A finger cage on a powered hand exoskeleton turns on two hinges 28 mm apart. This part is one side of that cage and joins the hinges. Each hinge is a 2 mm rivet across the finger, and the neighbouring cage's 1.4 mm thick eye sits on the same rivet, just inside. From the rear hinge, two arches over the finger rest on this part at 4.5 and 23.5 mm, and a drive plate may be fixed flat to its outer face, up to 2 mm short of the front rivet. When a servo stalls with the finger straight, that rivet loads the part with up to 40 N along the finger; in a full fist nearly as much acts square to it. The drive acts through the plate, so a side without one takes only a small part of either load. Neighbouring fingers leave little width. Four are needed a year.

Width is scarce, so the hinge eyes should be no thicker than the rail itself. A single wire with an eye bent at each end does that. Hard-drawn copper, 1.4 mm thick, bends by hand on a jig and takes the arches by soldering.

Both eyes have a centre-line radius of 1.85 mm, which leaves a 2.3 mm bore and 0.3 mm of play on the rivet. They curl toward the palm, so the straight part runs 1.85 mm above the hinge line and offers a clear top for the arches. Each eye turns 295° and closes to within 0.1 mm of the straight wire, so the rivet can't slip out.

With the finger straight the load acts 1.85 mm off the wire's line: 40 × 1.85 = 74 N·mm on 0.269 mm³, or 275 MPa. The direct load adds 40 / 1.54 = 26 MPa, which makes 301 MPa against a 400 MPa yield. In a full fist it bends the last 2 mm ahead of the drive plate about as hard.

The model, in CadQuery:

```python
"""Long first rail."""

import math
import cadquery as cq

WIRE = 1.4
EYE_R = 1.85
EYE_TURN = 295

RAIL_Z = EYE_R
span = 28


def curl(angle, radius=EYE_R):
    """How far an eye reaches beyond the wire's end, and its height, after a turn by angle."""
    t = math.radians(angle)
    return radius * math.sin(t), RAIL_Z - radius * (1 - math.cos(t))


(mid_x, mid_z), (tip_x, tip_z) = curl(EYE_TURN / 2), curl(EYE_TURN)

# The path with hinge eyes that curl toward the palm
path = (
    cq.Workplane("XZ")
    .moveTo(-tip_x, tip_z)
    .threePointArc((-mid_x, mid_z), (0, RAIL_Z))
    .lineTo(span, RAIL_Z)
    .threePointArc((span + mid_x, mid_z), (span + tip_x, tip_z))
)

turn = math.radians(EYE_TURN)
tip = cq.Plane(origin=(-tip_x, 0, tip_z), xDir=(0, 1, 0), normal=(math.cos(turn), 0, math.sin(turn)))

result = cq.Workplane(tip).circle(WIRE / 2).sweep(path)
```
